To pull a fan module from a running switch, a technician squeezes two of these between thumb and finger. Each sits on the end of a steel latch spring. Positions are from the module's centre line (x, z) and the fans' outlet faces (y, negative toward the user).

- Spring: 0.5 mm thick, outer face at x = 41, 14 mm high, ending at y = -33.2. It has two 2.4 mm holes at y = -30.2, z = ±3.6.
- Switch's rear face at y = -27; stay in front of it.
- The part swings inward 10.8° about x = 40.75, y = -8, then must rest on a handle arm whose outer face runs from (30, -27) through (19.4, -43) to (15, -56).
- Thumb force up to 15 N, centred at y = -50; it must not slip off.
- Burgundy, the switch maker's colour for this airflow direction. UL 94 V-0, 60 °C.
- One shape for left and right, 100,000 a year.

A thumb has to find this part by feel, so its outside is a dish of 16.2 mm radius, scooped deeper between two thin rims and crossed by five ribs 0.3 mm high. It is moulded in burgundy PC-ABS V0, which needs no paint.

The body is 20 mm high and hollowed from inside to a wall of about 1.8 mm, which avoids sink marks under the dish. Its inner side reaches in to x = 25.5, and meets the handle arm when squeezed.

Two 2.2 mm studs pass through the spring and are heat-staked to 3.6 mm heads, which saves screws. At 15 N the grip levers about the spring's tip: 15 × 16.8 / 3 = 84 N, or 42 N a stud and 11 MPa. The resin bears that.

Upper and lower halves match, so the same moulding turns over for the other side.

CAD program (FreeCAD, mm):

```python
"""Latch grip. Paddle for either side. Its studs go through the spring and are heat-staked."""

import math

import FreeCAD as App
import Part
from FreeCAD import Vector

DRAFT = 0.6
BEZEL_W = 81
SPRING_T = 0.5
SPRING_X = BEZEL_W / 2 + SPRING_T
STUD_Y = -30.2
STUD_Z = 3.6
STUD = 2.2
STUD_HEAD = (3.6, 0.9)
GRIP_H, GRIP_X, GRIP_END, GRIP_RIM, GRIP_WALL, GRIP_EDGE = 20, 26.3, -55, 1.8, 1.8, 0.6
HEEL, HEEL_R, BELLY = [(37.3, -32.5), (37.3, -30), (39.5, -27.9), (43.2, -28), (42.4, -36)], 1.5, [(GRIP_X, GRIP_END - 1), (29.3, -39)]
DISH_AT, DISH_R, SCOOP_AT, SCOOP_R, SCOOP_H = (45.5, -51), 16.2, (41, -46), 10.6, 17
GRIP_RIBS, GRIP_RIB_W, GRIP_RIB_H = [(-37.3, 15), (-40, 15), (-43.5, 15), (-47, 15), (-50.5, 11)], 0.7, 0.3


def grip_dish(grow):
    """The finger's dish, scooped deeper between two thin rims."""
    dish = Part.makeCylinder(DISH_R + grow, GRIP_H, Vector(*DISH_AT, -GRIP_H / 2))
    scoop = Part.makeCylinder(SCOOP_R + grow, SCOOP_H, Vector(*SCOOP_AT, -SCOOP_H / 2))
    return dish.fuse(scoop)


def drafted_slot(end, width, depth):
    """A bar from y = 0 to its round end, narrowing along +x."""
    x0, x1 = GRIP_X - 1, GRIP_X - 1 + depth
    r0 = width / 2
    r1 = r0 - depth * math.tan(math.radians(DRAFT))
    y = end + r0
    section = Part.makePolygon([
        Vector(x0, y, -r0), Vector(x1, y, -r1), Vector(x1, y, r1), Vector(x0, y, r0), Vector(x0, y, -r0),
    ])
    half = Part.makePolygon([
        Vector(x0, y, 0), Vector(x1, y, 0), Vector(x1, y, r1), Vector(x0, y, r0), Vector(x0, y, 0),
    ])
    bar = Part.Face(section).extrude(Vector(0, -y, 0))
    round_end = Part.Face(half).revolve(Vector(x0, y, 0), Vector(1, 0, 0), 180)
    return bar.fuse(round_end).removeSplitter()


def grip_pocket():
    """The hollow in a grip's inner side; the spring lies on its flat end."""
    pocket = drafted_slot(GRIP_END + GRIP_RIM, GRIP_H - 2 * GRIP_RIM, SPRING_X - GRIP_X + 1)
    return pocket.cut(grip_dish(GRIP_WALL))


def grip_rib(y, length):
    """A round-ended bar across the grip, standing along z."""
    r = GRIP_RIB_W / 2
    z = length / 2 - r
    a, b = Vector(GRIP_X, y - r, -z), Vector(GRIP_X, y - r, z)
    c, d = Vector(GRIP_X, y + r, z), Vector(GRIP_X, y + r, -z)
    wire = Part.Wire([
        Part.LineSegment(a, b).toShape(),
        Part.Arc(b, Vector(GRIP_X, y, z + r), c).toShape(),
        Part.LineSegment(c, d).toShape(),
        Part.Arc(d, Vector(GRIP_X, y, -z - r), a).toShape(),
    ])
    return Part.Face(wire).extrude(Vector(DISH_AT[0] - GRIP_X, 0, 0))


staked = True

ribs = Part.makeCompound([grip_rib(y, length) for y, length in GRIP_RIBS])
ribs = ribs.common(grip_dish(GRIP_WALL / 2)).cut(grip_dish(-GRIP_RIB_H))

outline = drafted_slot(GRIP_END, GRIP_H, DISH_AT[0] - GRIP_X)

corners = [Vector(x, y, -GRIP_H) for x, y in [*HEEL, (HEEL[-1][0], BELLY[0][1]), BELLY[0]]]
belly = Part.Arc(corners[-1], Vector(*BELLY[1], -GRIP_H), corners[0]).toShape()
profile = Part.Wire([*Part.makePolygon(corners).Edges, belly])
grip = Part.Face(profile).extrude(Vector(0, 0, 2 * GRIP_H))
grip = grip.cut(Part.makeCylinder(DISH_R, 2 * GRIP_H, Vector(*DISH_AT, -GRIP_H)))
heel_tip = Vector(*HEEL[-1], 0)
heel_edge = min(grip.Edges, key=lambda e: e.CenterOfMass.distanceToPoint(heel_tip))
grip = grip.makeFillet(HEEL_R, [heel_edge]).common(outline)

# Round the outside's rim, but not the edges that run along z
rim = []
for face in grip.Faces:
    u0, u1, v0, v1 = face.ParameterRange
    if face.normalAt((u0 + u1) / 2, (v0 + v1) / 2).x > 0.3:
        rim += [e for e in face.Edges if e.BoundBox.YLength > 0.1]
grip = grip.makeFillet(GRIP_EDGE, rim)
grip = grip.cut(Part.makeCylinder(SCOOP_R, SCOOP_H, Vector(*SCOOP_AT, -SCOOP_H / 2)))
grip = grip.cut(grip_pocket()).fuse(ribs)

head, height = STUD_HEAD
stud_length = SPRING_T + height * (1 if staked else (head / STUD) ** 2)
inward = Vector(-1, 0, 0)
for z in (-STUD_Z, STUD_Z):
    stud = Part.makeCylinder(STUD / 2, stud_length, Vector(SPRING_X, STUD_Y, z), inward)
    if staked:
        stud = stud.fuse(Part.makeCylinder(head / 2, height, Vector(SPRING_X - SPRING_T, STUD_Y, z), inward))
    grip = grip.fuse(stud)

result = grip.removeSplitter()
Part.show(result)
```
